A fitter has to read a rectifier module's type, its ratings of 300 A and 1600 V and its connection diagram before cabling it, and again years later when replacing it. This part carries that print.

- Place: the front wall of the black plastic housing, a smooth flat area 75 mm wide and 28 mm high that leans back 2° from vertical. The print is centred across its width, about halfway up.
- The wall can reach 125 °C and cools to −40 °C.
- It must stay on and legible for 10 years in a closed cabinet, and withstand a wipe with a cloth.
- It may stand out from the wall by 0.3 mm at most.
- It must not conduct, as bare terminals are close by.
- 50,000 a year.

Polyester film takes print well, insulates, and keeps its shape at 125 °C, where a paper label would turn brown and brittle. It is self-adhesive, so nothing has to be moulded or drilled into the wall.

The size is 50 x 15 mm. That gives room for a line of ratings and a small diagram, and leaves about 6 mm of flat wall or more on every side, so a label applied slightly askew still lies flat and no edge lifts over a curve. At 0.1 mm thick it follows the wall and hardly offers an edge to a cloth.

The outline is a plain rectangle with square corners. A steel-rule die cuts it from the printed web, which needs only a cheap tool.

The part in OpenSCAD (millimetres):

```openscad
// Label.

$fn = 96;

LABEL_L = 50;
LABEL_H = 15;
LABEL_T = 0.1;

module label() {
    translate([-LABEL_L / 2, -LABEL_H / 2, 0])
        cube([LABEL_L, LABEL_H, LABEL_T]);
}

label();
```
